This is the left wall of the base of a benchtop screw-driving robot, 520 mm long and 120 high. Measure x inward from its outer face, y back from its front end, z up from its underside.

- Three cross members, 20 square, lie with their undersides at z = 94 and their ends at x = 30.5. Their M6 threads are at x = 39, y = 10, 260 and 510. Each presses down with up to 150 N.
- A column 116 wide covers the outer face round y = 444. It has 6 mm dowels at y = 398 and 490, z = 8, and M8 bolts at y = 409 and 479, z = 23 and 105, pulling up to 500 N each.
- A 24 mm cable sleeve crosses at y = 444, z = 65.
- Feet: M8 studs at x = 23, y = 22 and 498.
- Floor: M4 at x = 15, y = 90, 260 and 430. Rear panel: M4 at x = 6, z = 7.
- Earth: the base holds 230 V. The frame's earth wire ends on the middle cross member, which is bare aluminium, and this wall must be bonded to it.

We need 400 a year.

Nearly everything this wall carries can be drawn into one section, so I extrude it in 6063, drill it in a jig and anodise it. The anodised film insulates, so a plain bolted joint would give the wall no sure earth. A toothed M6 washer of spring steel therefore goes under the head of the middle member's bolt: its teeth bite through the film under the ledge, and the bolt's thread joins the wall to the bare member.

An 18 x 5 mm ledge at z = 89 to 94 carries the cross members, bolted from below. Even with 150 N at its edge, 18 mm out, over the 20 mm width of a member, its root sees only about 32 MPa. The 2.5 mm inner wall behind it is the weaker place: if the part above the ledge took the whole moment, 150 N x 19.25 mm, it would see about 139 MPa. 6063 in temper T6 yields at 170 MPa, so it holds, and the wall must be ordered in that temper.

The column's bolts go into two T-slots, 8 mm wide, at z = 23 and 105. Their lips are only 2.2 mm thick, but the column's face backs them, so tightening squeezes them instead of bending them. The dowels set the column's place; the slots need no accuracy along y.

The bottom is 8 mm thick, for full threads under feet and floor screws. Elsewhere the section is hollow, with a 2.5 mm inner wall and a 3 mm outer one. Shallow grooves run along the outer face, and a third slot along the top. A 25 mm cross hole takes the cable sleeve.

The model, in build123d:

```python
"""Left side."""

import math
from functools import cache
from typing import NamedTuple
from build123d import *

BASE_W, BASE_D, BASE_H = 640, 520, 120
BASE_Z = 20  # underside of the frame
DECK_Z = BASE_Z + BASE_H
DECK_T = 6
SIDE_W = 30
SIDE_SLOTS = (23, 105)  # heights of the two T-slots, 8 wide, for 30-series slot nuts
SLOT_LIP, SLOT_DEPTH = 2.2, 9
RIBS, RIB_PITCH, RIB_W, RIB_DEPTH = 14, 4.6, 2, 0.6
LEDGE_W, LEDGE_T = 18, 5  # carries the cross members
CROSS = 20  # square cross members
CROSS_Y = (10, 260, 510)
CROSS_Z = DECK_Z - DECK_T - CROSS
CROSS_BOLT_X = BASE_W / 2 - SIDE_W - LEDGE_W / 2
FOOT_X = 297
FOOT_Y = (22, 498)
FLOOR_SCREW_X, FLOOR_SCREW_Y = 305, (90, 260, 430)
PANEL_SCREW_X, PANEL_SCREW_Z = 314, 7  # lower screws of the rear panel
LOOM_D, LOOM_Z = 24, 65  # cable way from the base into the left column
COLUMN_Y = 444
COLUMN_DOWEL_Y, COLUMN_DOWEL_Z = 46, 8
DOWEL_D = 6
PITCH = {3: 0.5, 4: 0.7, 5: 0.8, 6: 1, 8: 1.25}
TAP_DRILL = {3: 2.5, 4: 3.3, 5: 4.2, 6: 5, 8: 6.8}
CLEARANCE = {3: 3.4, 4: 4.5, 5: 5.5, 6: 6.6, 8: 9}
DRILL_POINT = 118
LEAD_IN = 0.5
DOWEL_GRIP = 0.02
SMALL_DOWEL = 4
DOWEL_IN = 6
DOWEL_SPARE = 1
DOWEL_DRIFT = 0.5  # the second dowel of a long pair stands in a slot, which leaves it this much each way
RIGHT = (1, 0, 0)
BACK = (0, 1, 0)
FRONT = (0, -1, 0)
UP = (0, 0, 1)
SIDES = (-1, 1)


class Bore(NamedTuple):
    """A hole that enters at a point. A blind one ends in the drill's point, beyond depth. slot: the way in which it is drawn out."""
    at: tuple
    along: tuple
    d: float
    depth: float
    blind: bool = False
    thread: int = 0
    thread_depth: float = 0
    sink: float = 0
    seat_d: float = 0
    seat_depth: float = 0
    reamed: bool = False
    slot: tuple = None

    def place(self, down=0):
        return Location(Plane(origin=Vector(self.at) + Vector(self.along) * down, x_dir=self.slot, z_dir=-Vector(self.along)))


def plain(d, depth, along, points, **more):
    return [Bore(tuple(p), tuple(along), d, depth, **more) for p in points]


def clear(m, depth, along, points):
    return plain(CLEARANCE[m], depth, along, points)


def tapped(m, depth, along, points):
    return plain(TAP_DRILL[m], depth, along, points, thread=m, thread_depth=depth)


def tapped_blind(m, depth, along, points):
    return plain(TAP_DRILL[m], depth + 2.5 * PITCH[m], along, points, blind=True, thread=m, thread_depth=depth)


def dowel_seats(along, points, d=SMALL_DOWEL, through=0):
    """Reamed holes that grip a dowel: blind, or through a wall of this thickness."""
    return plain(d - DOWEL_GRIP, through or DOWEL_IN + DOWEL_SPARE, along, points, blind=not through, sink=d + 2 * LEAD_IN, reamed=True)


def both_ways(half):
    """An outline that is symmetric about its second axis, from its right half."""
    return [*half, *[(-u, v) for u, v in reversed(half)]]


@cache
def cutter(d, depth, blind, thread, thread_depth, sink, seat_d, seat_depth, reamed, slot):
    """The room that one hole takes, below z = 0."""
    r = d / 2
    wall = [(r, 0)]
    if thread:
        wall = [(thread / 2, 0), (thread / 2, -thread_depth), (r, -thread_depth)][:3 if blind else 2]
    elif sink:
        wall = [(sink / 2, 0), (r, r - sink / 2)]
    elif seat_d:
        wall = [(seat_d / 2, 0), (seat_d / 2, -seat_depth), (r, -seat_depth)]
    if blind or not thread:
        wall.append((r, -depth))
    with BuildPart() as room:
        with BuildSketch(Plane.XZ):
            Polygon((0, 0), *wall, (0, -depth - blind * r / math.tan(math.radians(DRILL_POINT / 2))), align=None)
        revolve(axis=Axis.Z)
        if slot:
            with BuildSketch():
                SlotCenterToCenter(2 * DOWEL_DRIFT, sink)
            extrude(amount=-LEAD_IN, taper=45)
            with BuildSketch():
                SlotCenterToCenter(2 * DOWEL_DRIFT, d)
            extrude(amount=-depth)
    return room.part


def drill(bores):
    """Cuts the holes into the piece that is being built."""
    for kind in dict.fromkeys(bore[2:] for bore in bores):
        room = cutter(*kind)
        with Locations(*[bore.place() for bore in bores if bore[2:] == kind]):
            add(room, mode=Mode.SUBTRACT)


def strip(u0, u1, v0, v1, mode=Mode.ADD):
    """A rectangle between its edges, in the sketch that is being drawn."""
    with Locations(((u0 + u1) / 2, (v0 + v1) / 2)):
        Rectangle(abs(u1 - u0), abs(v1 - v0), mode=mode)


def corners(sketch, *points):
    """The corners of a sketch that lie nearest to these points."""
    return [sketch.vertices().sort_by_distance((*p, 0))[0] for p in points]


T_SLOT = both_ways([(4.1, 0), (4.1, -SLOT_LIP), (8, -SLOT_LIP), (8, -5), (4.5, -SLOT_DEPTH)])
LEDGE_Z = CROSS_Z - BASE_Z - LEDGE_T


def side_section(hand):
    """Hollow profile with three T-slots and a ribbed face; the outer face lies on x = 0."""
    room = [(-27.5, 8), (-11.5, 8), (-11.5, 29), (-6, 34), (-3, 34), (-3, 94), (-6, 94), (-11.5, 99), (-11.5, 108.5), (-27.5, 108.5)]
    with BuildSketch() as section:
        strip(-hand * SIDE_W, 0, 0, BASE_H)
        strip(-hand * (SIDE_W + LEDGE_W), -hand * SIDE_W, LEDGE_Z, LEDGE_Z + LEDGE_T)
        fillet(corners(section, (0, 0), (0, BASE_H)), 1)
        Polygon(*[(hand * u, v) for u, v in room], align=None, mode=Mode.SUBTRACT)
        with Locations((-hand * SIDE_W / 2, BASE_H), *[Location((0, z), -90 * hand) for z in SIDE_SLOTS]):
            Polygon(*T_SLOT, align=None, mode=Mode.SUBTRACT)
        with Locations((0, sum(SIDE_SLOTS) / 2)):
            with GridLocations(0, RIB_PITCH, 1, RIBS):
                Rectangle(2 * RIB_DEPTH, RIB_W, mode=Mode.SUBTRACT)
    return section.sketch


def side_bolts(hand):
    """The middle bolt has a toothed washer under its head, which earths the anodised wall."""
    return clear(6, LEDGE_T, UP, [(hand * (CROSS_BOLT_X - BASE_W / 2), y, LEDGE_Z) for y in CROSS_Y])


def side_dowels(hand):
    return dowel_seats((-hand, 0, 0), [(0, COLUMN_Y + side * COLUMN_DOWEL_Y, COLUMN_DOWEL_Z) for side in SIDES], DOWEL_D)


def side_bores(hand):
    loom = plain(LOOM_D + 1, SIDE_W, RIGHT, [(0, COLUMN_Y, LOOM_Z)]) if hand < 0 else []
    return [*side_bolts(hand), *side_dowels(hand), *loom,
            *tapped(8, 8, UP, [(hand * (FOOT_X - BASE_W / 2), y, 0) for y in FOOT_Y]),
            *tapped(4, 8, UP, [(hand * (FLOOR_SCREW_X - BASE_W / 2), y, 0) for y in FLOOR_SCREW_Y]),
            *tapped_blind(4, 10, FRONT, [(hand * (PANEL_SCREW_X - BASE_W / 2), BASE_D, PANEL_SCREW_Z)])]


hand = -1

with BuildPart() as side:
    extrude(Plane.XZ * side_section(hand), amount=BASE_D, dir=BACK)
    drill(side_bores(hand))

result = side.part
```
